The head links a clamp's rod to its sinking pad and holds the contact switch. Zero: rod axis and the head's flat back.

- Behind: a 24 x 17 mm flange with M3 collars, 4.5 mm wide and 0.5 mm high, on 15 x 10 mm. Two diagonal M3 x 6 button screws enter from the front. The rod screw's head is 5.5 mm wide, 3 mm high.
- Two pad pins, 15 mm apart, 14.7 mm up, run in bushes 5.5 x 9 mm. Their hexagon heads, 6.35 mm across flats and 1.5 mm thick, may not stand out behind at rest.
- Pad springs, 8.5 mm inside, seat 4.7 mm forward.
- The pad plate must stop 10.5 mm forward. It takes 55 N through the pad's rows of studs, anywhere from 4.4 mm below to 25 mm above the axis, none through the switch.
- Switch: 20 x 10 x 6.4 mm, flat, underside 21.8 mm up; two M2 x 9 screws 9.5 mm apart, 1.8 mm forward.
- Frame 8.75 mm below the axis. 6,000 a year, nickel-plated.

So many seats on both faces would take long milling, so the head is die-cast in zinc. Only the switch's seat and threads and the bushes' holes are machined.

It is 30.5 mm wide and 9.5 mm thick, with its rounded foot 8.4 mm below the axis. The front is hollow, with side walls down to about 1.5 mm at the rim. A well leaves 3 mm of floor under the button screws, so each passes through and fills the flange's thread. Sockets in the back take the flange's collars.

Two 8.2 mm bosses hold the bushes and centre the springs. They rise to 10.5 mm and stop the plate. Two lugs 4.5 mm below the axis and two ears 25 mm above it reach the same height, so the outer rows press on metal beside them and the switch is spared. The pins' heads sink into counterbores 9.2 mm wide and 1.5 mm deep. Draft is 1.5 degrees outside and 3 inside.

CAD program (CadQuery, mm):

```python
"""Head. Z runs forward from its flat back, X across and Y up from the rod's axis.

ROD_END_AT and PLATE_AT are measured along the rod from the rear face of the clamp's body; the head's back lies at HEAD_AT.
"""

from math import radians, tan
import cadquery as cq

M2, M2_5, M3, M5 = 2, 2.5, 3, 5
PITCH = {M2: 0.4, M2_5: 0.45, M3: 0.5, M5: 0.8}
TAP_DRILL = {d: d - pitch for d, pitch in PITCH.items()}
M3_CLOSE = 3.2
DRILL_POINT = 118
LEAD_IN = 0.3
ROD_END_AT = 39.8
SHEET_T = 1.5
SCREW_PITCH_X, SCREW_PITCH_Y = 15, 10
FLANGE_COLLAR_D, FLANGE_COLLAR_H = M3 + SHEET_T, 0.5  # drawn toward the head from 5.5 of the hole's 7.4 mm3, and tapped M3
COLLAR_ROOM = 0.15  # over a drawn collar
HEAD_AT = ROD_END_AT + SHEET_T
HEAD_W, HEAD_T, HEAD_TOP_UP, HEAD_FOOT_UP = 30.5, 9.5, 28.3, -8.5
HEAD_TOP_R, HEAD_FOOT_R, HEAD_FOOT_RISE, HEAD_EDGE_R = 2.4, 1, 2.2, 0.4
DRAFT_OUT, DRAFT_IN = 1.5, 3
RECESS_W, RECESS_UP = 24.4, 21.8
CASTING_STOCK, SWITCH_THREAD_DEPTH, SWITCH_DRILL_DEPTH = 0.25, 3.3, 4
NOTCH_H, NOTCH_UP, NOTCH_FLOOR = 10.6, 6, 4.7
HEAD_WALL, CORE_R, ROOT_R = 1.8, 1, 0.4
HOLLOW_FOOT_UP, HOLLOW_TOP_UP = -4.6, 20.5  # cored from the pad's side
WELL_TOP_UP, WELL_FLOOR, SCREW_ROOM, PILOT_D = 8.7, 3, 7.3, 5.8  # room for the screws' heads
SOCKET_ROOM = 0.2  # at the mouth of each socket for a collar of the guide
PIN_PITCH, PIN_UP, PIN_SEAT_D = 15, 14.7, 9.2
PIN_HEAD_H, PIN_BOSS_D = 1.5, 8.2
BUSH_D = 5.5
BUSH_SEAT_D = BUSH_D + 0.02  # the nickel plating closes the reamed seat to 5.5 H7
STOP_LUG_D, STOP_LUG_PITCH, STOP_LUG_UP = 3, 25.4, -4.5  # stops behind the lowest row of studs
EAR_STOP_W, EAR_STOP_H, EAR_STOP_PITCH, EAR_STOP_UP = 1.5, 3, 26, 25  # stops behind the top row, beside the switch
PLATE_AT = 53.8
PAD_TRAVEL = 2
STOP_T = PLATE_AT - PAD_TRAVEL - HEAD_AT
SWITCH_PITCH = 9.5
SWITCH_INSET = 1.8


def pair(pitch, up=0):
    """Two places, left and right of the middle."""
    return [(-pitch / 2, up), (pitch / 2, up)]


def point_length(d):
    """The length of a twist drill's point."""
    return d / 2 / tan(radians(DRILL_POINT / 2))


def tapped_hole(d, thread_depth, drill_depth):
    """A blind tapped hole, from z = 0 down to the drill's point."""
    core = TAP_DRILL[d]
    outline = [(0, 0), (d / 2, 0), (d / 2, -thread_depth), (core / 2, -thread_depth), (core / 2, -drill_depth), (0, -drill_depth - point_length(core))]
    return cq.Workplane("XZ").polyline(outline).close().revolve(360, (0, 0, 0), (0, 1, 0))


def head_section(z):
    """The head's outline at z from its back."""
    lean = z * tan(radians(DRAFT_OUT))
    foot, top = HEAD_FOOT_UP + HEAD_FOOT_RISE * z / HEAD_T, HEAD_TOP_UP - lean
    section = (
        cq.Sketch()
        .push([(0, (foot + top) / 2)])
        .rect(HEAD_W - 2 * lean, top - foot)
        .reset()
        .vertices(">Y")
        .fillet(HEAD_TOP_R - lean)
        .reset()
        .vertices("<Y")
        .fillet(HEAD_FOOT_R)
        .reset()
    )
    return section.moved(cq.Location(cq.Vector(0, 0, z)))


def die_core(outline, depth):
    """What the die's steel takes up in a pocket: drafted, and rounded where it meets the floor."""
    floor = cq.selectors.DirectionMinMaxSelector(outline.plane.zDir, directionMax=False)
    return outline.extrude(-depth, taper=DRAFT_IN).faces(floor).edges().fillet(ROOT_R)


def head_casting():
    """The head as it leaves the die, with stock in the switch's recess and the bushes' seats."""
    back = cq.Workplane(cq.Plane((0, 0, 0), (-1, 0, 0), (0, 0, -1)))
    base = cq.Workplane("XY")
    floor = cq.Workplane("XY", origin=(0, 0, NOTCH_FLOOR))
    front = cq.Workplane("XY", origin=(0, 0, HEAD_T))
    stops = cq.Workplane("XY", origin=(0, 0, STOP_T))

    head = (
        cq.Workplane("XY")
        .placeSketch(head_section(0), head_section(HEAD_T))
        .loft(ruled=True)
        .edges("<Z")
        .fillet(HEAD_EDGE_R)
    )
    # Recess for the switch
    recess = (
        cq.Sketch()
        .push([(0, RECESS_UP + CASTING_STOCK + HEAD_TOP_UP / 2)])
        .rect(RECESS_W - 2 * CASTING_STOCK, HEAD_TOP_UP)
        .reset()
        .vertices()
        .fillet(CORE_R)
        .reset()
    )
    head = head.copyWorkplane(front).placeSketch(recess).cutBlind(-HEAD_T, taper=DRAFT_IN)
    # The notch right across, and the hollows above and below it
    hollow = (
        cq.Sketch()
        .push([(0, NOTCH_UP)])
        .rect(2 * HEAD_W, NOTCH_H)
        .push([(0, (HOLLOW_FOOT_UP + HOLLOW_TOP_UP) / 2)])
        .rect(HEAD_W - 2 * HEAD_WALL, HOLLOW_TOP_UP - HOLLOW_FOOT_UP)
        .clean()
        .reset()
        .vertices()
        .fillet(CORE_R)
        .reset()
    )
    head = head.cut(die_core(front.placeSketch(hollow), HEAD_T - NOTCH_FLOOR))
    # Well for the screws' heads
    well_foot_up = HOLLOW_FOOT_UP + ROOT_R
    well = (
        cq.Sketch()
        .push([(0, (well_foot_up + WELL_TOP_UP) / 2)])
        .rect(SCREW_PITCH_X + SCREW_ROOM, WELL_TOP_UP - well_foot_up)
        .push(pair(SCREW_PITCH_X, -SCREW_PITCH_Y / 2))
        .rect(SCREW_ROOM, SCREW_PITCH_Y)
        .clean()
        .reset()
        .vertices()
        .fillet(CORE_R)
        .reset()
    )
    head = head.cut(die_core(front.placeSketch(well), HEAD_T - WELL_FLOOR))
    # Bosses that hold the bushes and centre the springs, and a stop in each corner that takes the clamping force past the switch
    head = (
        head.copyWorkplane(floor)
        .pushPoints(pair(PIN_PITCH, PIN_UP))
        .circle(PIN_BOSS_D / 2)
        .pushPoints(pair(STOP_LUG_PITCH, STOP_LUG_UP))
        .circle(STOP_LUG_D / 2)
        .extrude(STOP_T - NOTCH_FLOOR, taper=DRAFT_IN)
    )
    head = (
        head.copyWorkplane(front)
        .pushPoints(pair(EAR_STOP_PITCH, EAR_STOP_UP))
        .slot2D(EAR_STOP_H, EAR_STOP_W, 90)
        .extrude(STOP_T - HEAD_T, taper=DRAFT_IN)
    )
    # Counterbores for the pins' heads
    seats = back.pushPoints(pair(PIN_PITCH, PIN_UP)).circle(PIN_SEAT_D / 2)
    head = head.cut(die_core(seats, PIN_HEAD_H))
    # Cored leads for the bushes' seats
    head = (
        head.copyWorkplane(stops)
        .pushPoints(pair(PIN_PITCH, PIN_UP))
        .circle(BUSH_D / 2 - CASTING_STOCK)
        .cutBlind(-STOP_T, taper=DRAFT_IN)
    )
    # Sockets over the guide's collars, which clock the head
    head = (
        head.copyWorkplane(base)
        .rarray(SCREW_PITCH_X, SCREW_PITCH_Y, 2, 2)
        .circle(FLANGE_COLLAR_D / 2 + SOCKET_ROOM)
        .cutBlind(FLANGE_COLLAR_H + COLLAR_ROOM, taper=DRAFT_IN)
    )
    # Holes for the guide screws, and the pilot round the rod screw's head
    return (
        head.copyWorkplane(base)
        .pushPoints([(0, 0)])
        .circle(PILOT_D / 2)
        .rarray(SCREW_PITCH_X, SCREW_PITCH_Y, 2, 2)
        .circle(M3_CLOSE / 2)
        .cutBlind(WELL_FLOOR, taper=-DRAFT_IN)
    )


casting, thread = head_casting(), tapped_hole(M2, SWITCH_THREAD_DEPTH, SWITCH_DRILL_DEPTH)
head = casting.cut(
    cq.Workplane("XY")
    .center(0, RECESS_UP + HEAD_TOP_UP / 2)
    .rect(RECESS_W, HEAD_TOP_UP)
    .extrude(HEAD_T)
)
head = (
    head.copyWorkplane(cq.Workplane("XY", origin=(0, 0, STOP_T)))
    .pushPoints(pair(PIN_PITCH, PIN_UP))
    .cskHole(BUSH_SEAT_D, BUSH_SEAT_D + 2 * LEAD_IN, 90)
)
# The switch's M2 threads end clear of the bushes' seats but break into the counterbores for the pins' heads;
# the M2 x 9 screws go in only 2.6 and stay out of them
thread = thread.rotate((0, 0, 0), (1, 0, 0), -90)
for x, up in pair(SWITCH_PITCH, RECESS_UP):
    head = head.cut(thread.translate((x, up, SWITCH_INSET)))

result = head
```
